This ring joins a cryopump's case to the gate valve of a vacuum chamber. Heights are from the sealing face.

- Valve side, JIS B 2290 VG350: 450 mm outside, 20 mm thick, twelve 15 mm holes on 420 mm, O-ring groove 380 to 396 mm and 4.5 mm deep.
- Case side: a rolled 304L shell, 375 mm outside and 369 mm inside. It is not machined, so it is slightly out of round. Its end stands 12 mm above the sealing face. The joint is permanent and vacuum tight.
- A cold shield, 344.4 mm across, hangs inside and ends 8.6 mm above the sealing face. Keep at least 3 mm away from it.
- Load: 1 bar from outside; the case end presses down with 11 kN.
- Inside: high vacuum, water vapour and process gases, up to 70 °C.
- 300 a year.

The standard fixes the valve side, so the work lies in the bore and the joint to the shell. 304L matches the shell and welds cleanly. The ring is turned from plate. Sealing face, groove and holes are cut after welding, because weld heat would pull a finished face out of flat.

The shell drops into a 376 mm socket, 8 mm deep. The 1 mm of play takes up its out-of-roundness. The bore is 356 mm. That clears the shield by 5.8 mm and leaves a lip 6.5 mm wide inside the shell, so the weld can run in an open corner on the vacuum side, with no crevice facing the vacuum.

Between socket and bolt holes 14.5 mm of metal remains. The sealing face's edges and the bolt holes are chamfered 0.3 mm, the outer rim on the shell side 1 mm.

The model, in OpenSCAD:

```openscad
// Inlet flange.

$fn = 96;

EDGE = 0.3;  // break on machined edges that a hand meets
FLANGE_D = 450;  // JIS B 2290 VG350
FLANGE_T = 20;
INLET_D = 356;
INLET_HOLE = 15;
INLET_HOLES = [for (a = [15:30:345]) 210 * [cos(a), sin(a)]];
INLET_GROOVE = [380, 396, 4.5];  // VG350: inside, outside, depth
SHELL_D = 375;
SHELL_Z = 12;
WELD_PLAY = 1;  // on the diameter: the rolled shell goes in unmachined, centred by the welding fixture
RIM = 1;  // chamfer on the top rim
eps = 0.01;

module ring() {
    outer = FLANGE_D / 2;
    bore = INLET_D / 2;
    socket = (SHELL_D + WELD_PLAY) / 2;
    groove_in = INLET_GROOVE[0] / 2;
    groove_out = INLET_GROOVE[1] / 2;
    depth = INLET_GROOVE[2];

    rotate_extrude($fn = 360)
        polygon([
            // sealing face, with its groove
            [bore + EDGE, 0],
            [groove_in - EDGE, 0],
            [groove_in, EDGE],
            [groove_in, depth],
            [groove_out, depth],
            [groove_out, EDGE],
            [groove_out + EDGE, 0],
            [outer - EDGE, 0],
            // outside
            [outer, EDGE],
            [outer, FLANGE_T - RIM],
            [outer - RIM, FLANGE_T],
            // shell socket and bore
            [socket, FLANGE_T],
            [socket, SHELL_Z],
            [bore, SHELL_Z],
            [bore, EDGE]
        ]);
}

// Through hole from z = 0 to depth, chamfered at both ends
module hole(d, depth) {
    r = d / 2;
    rotate_extrude()
        polygon([
            [0, -eps],
            [r + EDGE + eps, -eps],
            [r, EDGE],
            [r, depth - EDGE],
            [r + EDGE + eps, depth + eps],
            [0, depth + eps]
        ]);
}

difference() {
    ring();
    for (p = INLET_HOLES)
        translate(p) hole(INLET_HOLE, FLANGE_T);
}
```
